- Seals a washbasin's drain hole from below, round the drain's threaded shank.
- Datum: the flat underside of the basin's drain boss, 64 mm across.
- The hole is 45.4 mm across at that face and narrows slightly upward.
- The shank passes through the middle, 41.3 mm over its thread, which has 16 turns to the inch and ends at the boss's face. Above that the shank is plain, also 41.3 mm across.
- A steel washer, 42 mm bore and 58 mm outside, presses from below; a locknut drives it.
- 26 mm of shank stands below the boss, of which washer and nut need 12.5 mm.
- Water without pressure, up to 49 °C, with soap and disinfectant. The moulded face may be slightly uneven.
- Yearly need: 1,000.

Water can creep down the thread as well as across the boss's face, so both ways have to be shut: the face by the ring, the thread by silicone inside its bore. The ring has a flat flange, 56 mm across and 4 mm thick, and above it a cone 3 mm high that enters the hole. The cone is 45 mm across at its root, just under the hole's 45.4 mm, and 43.3 mm at its tip, so it finds the centre by itself. The bore equals the thread's 41.3 mm, so at best it closes on the crests. The ring alone therefore does not seal the thread: the spiral groove between the crests, about 1 mm deep, stays open through the flange, and above it the cone only touches the plain shank, with nothing to squeeze it. So silicone is worked into the top 5 mm of thread below the boss, all the way round, before the ring is pushed up. That is three turns of the groove, and covers the flange's height of 4 mm, or 3.4 mm once squeezed. The silicone is a neutral-curing one, since the acetic kind attacks brass, and it cures for a day before the basin is filled. A new ring needs new silicone.

The locknut is turned until the flange is 0.6 mm thinner, 15% of its thickness, which takes up an uneven moulding. The flange stays inside the 58 mm washer, but the boss meets it only outside the hole, so 4.3 mm of its 7.35 mm width is squeezed.

EPDM stands warm water and disinfectant. The ring is compression moulded and parted at its lower flat face, with the cone in one half of the mould.

The part in OpenSCAD (millimetres):

```openscad
// Drain gasket. Its cone enters the basin's hole.
//
// z = 0 is the flange's lower face, on the washer, and z points up;
// the boss's underside lies at z = 4 before the ring is squeezed.

$fn = 96;

DRAIN_HOLE_R = 22.5;
SPUD_D = 41.3;
SEAL_D = 56;
SEAL_T = 4;

bore = SPUD_D / 2;  // closes on the thread's crests; silicone fills the groove between them

rotate_extrude()
    polygon([
        [bore, 0],
        [SEAL_D / 2, 0],
        [SEAL_D / 2 - 1, SEAL_T],
        [DRAIN_HOLE_R, SEAL_T],
        [bore + 1, SEAL_T + 3],
        [bore, SEAL_T + 3]
    ]);
```
